- Back half of a robot's head, painted, pushed on from behind. Datum: neck axis (y rearward) and mid-height of the head.
- Front half's rim at y = −63.5: 214 × 181 mm, brow and chin arched to 175 mm radius, corners 32 mm. Its lip is 2.5 mm long, 1.7 mm inside the outline.
- M3 threads in the front half at x, z = (±56, 68) and (±69, −62), faces at y = −45; screws go in from behind.
- The head turns about a fixed 54 mm collar that enters the chin. The front half closes the chin ahead of y = −14.
- Each side holds a loudspeaker cup at y = −3, z = 3.5: body 65 mm, flange 69 × 1.5 mm, under a 69 × 2.5 mm grille.
- Electronics inside give off up to 14 W; cables reach y = 45.
- Staff lift the 3.5 kg robot by it.
- 100 a year.

Ears on both sides, long screw tubes and a slotted chin would need a costly mould, and 100 a year do not repay one. The shell is sintered in PA12 with 3 mm walls, filled and painted.

The sides lean by 1° and run into a back rounded to 48 mm, ending at y = 60. Its inside, at 57 mm, clears the cables by 12 mm.

Four tubes with a 6.5 mm bore lead screws and driver to a 3 mm floor at the joint. Ribs of 1.2 mm tie them to the nearest wall, outward and 70° above the horizontal at the upper tubes, 65° below it at the lower ones; without them each tube would stand free for some 70 mm. At the joint the wall is 9 to 10 mm from the tubes' axes, so the ribs' length of 20 mm reaches it. Lifting loads each screw with about 34 / 4 = 8.5 N.

The chin's slot has a radius of 28.5 mm, 1.5 mm clear of the collar. It is open and widens toward the front, so the shell can be drawn off past the neck.

Each ear has a seat of 69.5 mm, 3.5 mm deep, which takes the cup's flange and most of the grille. Seven slots of 70 × 3 mm in the back give about 1,450 mm² for warm air.

The model, in build123d:

```python
"""Rear shell."""

import functools
import math
from build123d import *

WALL, LEAN, SPLAY = 3, 1, 3  # upright walls lean, and slots widen toward their mouths
SLOPE, FLARE = math.tan(math.radians(LEAN)), math.tan(math.radians(SPLAY))
LIP_IN = 1.7
LIP_H = 2.5
LIP_GAP = 0.5
NECK_D = 54
HEAD_W = 214
HEAD_H = 181
BROW_R = 175
CHEEK_R = 32
FACE_Y = -69.5
BACK_Y = 60
BACK_R = 48
SEAM_Y = FACE_Y + 6
EAR_D, EAR_RIM, EAR_X, EAR_Y, EAR_Z, EAR_SPREAD, EAR_BLEND = 69, 1.5, 108.5, -3, 3.5, 4, 1.5
EAR_BORE, CUP_T = 66, 1.5
GRILLE_SEAT = 2
VENT_L, VENT_W, VENT_PITCH, VENTS = 70, 3, 7, 7
M3_CLEAR = 3.4
TUBE_D = 9.5
TUBE_BORE = 6.5
HEAD_JOINT_Y = -45
NECK_GAP = 1.5
UP = (0, 0, 1)
REAR = (0, 1, 0)
SIDES = (1, -1)  # left, right
LOW, HIGH = (Align.CENTER, Align.CENTER, Align.MIN), (Align.CENTER, Align.CENTER, Align.MAX)


def paired(*points):
    return [(side * x, y) for x, y in points for side in SIDES]


def upright(points, y):
    return [(x, y, z) for x, z in points]


HEAD_SCREWS = paired((56, 68), (69, -62))


def facing(point, way, along=None):
    """A place whose z axis points along way."""
    return Plane(point, x_dir=along, z_dir=way).location


def pegs(points, way, d, length, mode=Mode.ADD):
    """Round bosses that start at the points and run along way."""
    with Locations(*[facing(p, way) for p in points]):
        Cylinder(d / 2, length, align=LOW, mode=mode)


def holes(points, way, d, length):
    pegs(points, way, d, length, Mode.SUBTRACT)


def tapered(points, way, d, length, mode=Mode.ADD):
    """Bosses or bores that are d across at the points, and widen along way."""
    with Locations(*[facing(p, way) for p in points]):
        Cone(d / 2, d / 2 + SLOPE * length, length, align=LOW, mode=mode)


def creases(part, first, second):
    """The edges of the part where the two forms meet."""
    near = second.bounding_box()
    return [e for e in part.edges() if all((near.center() - e @ t).length < near.diagonal and form.shell().distance_to(e @ t) < 0.01 for form in (second, first) for t in (0.2, 0.5, 0.8))]


def across(y):
    """The plane at y, seen from the front: its x is x, its y is z, and it faces forward."""
    return Plane.XZ.offset(-y)


def turned(*points):
    """A solid of revolution about z from its outline of (radius, z)."""
    with BuildPart() as part:
        with BuildSketch(Plane.XZ):
            Polygon(*points, align=None)
        revolve(axis=Axis.Z)
    return part.part


def head_section(inset=0, corner=None):
    """Straight cheeks between an arched brow and an arched chin."""
    with BuildSketch() as section:
        Rectangle(HEAD_W - 2 * inset, HEAD_H)
        for end in SIDES:
            with Locations((0, end * (HEAD_H / 2 - BROW_R))):
                Circle(BROW_R - inset, mode=Mode.INTERSECT)
        fillet(section.vertices(), corner or CHEEK_R - inset)
    return section.sketch


@functools.cache
def skull_form(inset=0):
    """From the seam, leaning sides run into a full round back."""
    turns, r = [math.radians(a) for a in (2, *range(10, 91, 10))], BACK_R - inset
    start = BACK_Y - BACK_R + r * math.sin(turns[0])
    narrowed = inset + SLOPE * (start - SEAM_Y)
    with BuildPart() as form:
        for y, shrunk in ((SEAM_Y, inset), (start, narrowed)):
            with BuildSketch(across(y)):
                add(head_section(shrunk))
        loft()
        for turn in turns:
            drawn_in = r * (math.cos(turns[0]) - math.cos(turn))
            with BuildSketch(across(BACK_Y - BACK_R + r * math.sin(turn))):
                add(head_section(narrowed + drawn_in, CHEEK_R - narrowed - drawn_in / 2))
        loft()
    return form.part


def neck_slot(gap=0):
    """The way for the neck in the chin; it widens toward the face."""
    r, front = NECK_D / 2 + NECK_GAP - gap, FACE_Y - 1
    with BuildPart() as slot:
        with BuildSketch(Plane.XY.offset(-HEAD_H / 2 - 1)):
            with BuildLine():
                end = CenterArc((0, 0), r, SPLAY, 180 - 2 * SPLAY)
                Polyline(end @ 1, (FLARE * front - r, front), (r - FLARE * front, front), end @ 0)
            make_face()
        extrude(amount=12, dir=UP)
    return slot.part


def ear_opening():
    """The seat of grille and speaker cup, and the bore behind it; z = 0 is the ear's rim."""
    seat, depth = EAR_D / 2 + 0.25, GRILLE_SEAT + CUP_T
    return turned((0, 0), (seat + SLOPE * depth, 0), (seat, -depth), (EAR_BORE / 2, -depth), (EAR_BORE / 2 - SLOPE * 10, -depth - 10), (0, -depth - 10))


ears = [facing((side * EAR_X, EAR_Y, EAR_Z), (side, 0, 0)) for side in SIDES]
with BuildPart() as room:  # the hollow, less the screw tubes and their ribs
    add(skull_form(WALL))
    tapered(upright(HEAD_SCREWS, HEAD_JOINT_Y), REAR, TUBE_D, BACK_Y - HEAD_JOINT_Y, Mode.SUBTRACT)
    with BuildSketch(across(HEAD_JOINT_Y + WALL)):
        for x, z in HEAD_SCREWS:  # each rib points away from the centre of its arch, straight at the wall
            with Locations(Location((x, z), math.degrees(math.atan2(z + math.copysign(HEAD_H / 2 - BROW_R, z), x)))):
                Rectangle(20, 1.2, align=(Align.MIN, Align.CENTER))
    extrude(amount=HEAD_JOINT_Y - BACK_Y, taper=-0.6 * LEAN, mode=Mode.SUBTRACT)
with BuildPart() as ear:
    Cone(EAR_D / 2 + EAR_RIM + EAR_SPREAD, EAR_D / 2 + EAR_RIM, 14, align=HIGH)
    fillet(ear.edges().group_by(Axis.Z)[-1], 0.8)
with BuildPart() as shell:
    add(skull_form())
    for place in ears:  # each ear is blended into the cheek
        add(place * ear.part)
        fillet(creases(shell, skull_form(), place * ear.part), EAR_BLEND)
    add(room.part, mode=Mode.SUBTRACT)
    with Locations(*ears):
        add(ear_opening(), mode=Mode.SUBTRACT)
    # rebate for the face shell's lip, neck slot, screw holes and vents
    with BuildSketch(across(SEAM_Y)):
        add(head_section(LIP_IN - LIP_GAP))
    extrude(amount=-LIP_H - LIP_GAP, mode=Mode.SUBTRACT)
    add(neck_slot(), mode=Mode.SUBTRACT)
    tapered(upright(HEAD_SCREWS, HEAD_JOINT_Y + WALL), REAR, TUBE_BORE, BACK_Y - HEAD_JOINT_Y, Mode.SUBTRACT)
    holes(upright(HEAD_SCREWS, HEAD_JOINT_Y), REAR, M3_CLEAR, WALL)
    with BuildSketch(across(BACK_Y)):
        with Locations((0, -VENT_PITCH)), GridLocations(0, VENT_PITCH, 1, VENTS):
            SlotOverall(VENT_L, VENT_W)
    extrude(amount=WALL, mode=Mode.SUBTRACT)

result = shell.part
```
